The plastic nose cover of a towed underwater vehicle has a tongue that is screwed to a stainless skid. The two don't touch where the screws are, and tightening them would bend the tongue. Fill that gap; two a year.

Take the tongue's inner face as datum. Each screw is an M6, square to that face. On the screw's axis, the skid's face is 3.4 mm away. It isn't parallel: it leans by 3° to the tongue, in the fore-and-aft upright plane, so that the gap widens downward. The tongue is 8 mm ASA, which creeps above about 10 MPa. Its hole is 6.6 mm. The screws are done up to about 0.5 kN. Seawater gets everywhere, and the cover comes off at each service.

The gap is a short wedge round a screw, so the part is a slice of tube with one end sawn square and the other at 3°. The square end lies on the tongue and the sloping one on the skid, and the screw pulls straight.

Acetal takes up little water, doesn't corrode against the skid, and won't dig into the cover. It is sawn from tube.

The bore is 7 mm, loose on the M6. With 16 mm outside it bears on π/4 × (16² − 7²) = 163 mm², so 0.5 kN presses the ASA with 3 MPa, well under its creep limit. Its length is 3.4 mm on the axis. Across the 16 mm it varies by 0.4 mm either way, enough to see which side is the thick one when fitting it. That side goes down.

CAD program (OpenSCAD, mm):

```openscad
// Tongue spacer. Between the nose's sloping tongue and the bow skid

$fn = 96;

RAIL_X0 = -1495;
SKID_W = 150;
HOOD_DRAFT = 3;
SKIRT_Z = 160;
HOOD_WALL = 8;  // heavy gauge, since the nose bears the flow's pressure for a whole tow
NOSE_X = -1651;
TONGUE_SCREW = [78, 56];
TONGUE_SPACER = [16, 4.5];

TONGUE_WAY = [-cos(HOOD_DRAFT), 0, sin(HOOD_DRAFT)];
CHEEK_SCREW = [RAIL_X0 - SKID_W, -TONGUE_SCREW[0], TONGUE_SCREW[1]];
TONGUE_GAP = ([NOSE_X, 0, SKIRT_Z] - CHEEK_SCREW) * TONGUE_WAY - HOOD_WALL;

module sleeve(outside, inside, length) {
    linear_extrude(length)
        difference() {
            circle(d = outside);
            circle(d = inside);
        }
}

module spacer() {
    d = TONGUE_SPACER[0];
    wall = TONGUE_SPACER[1];
    difference() {
        sleeve(d, d - 2 * wall, 2 * TONGUE_GAP);
        translate([0, 0, TONGUE_GAP])
            rotate([-HOOD_DRAFT, 0, 0])
                translate([-d, -d, 0])
                    cube(2 * d);
    }
}

spacer();
```
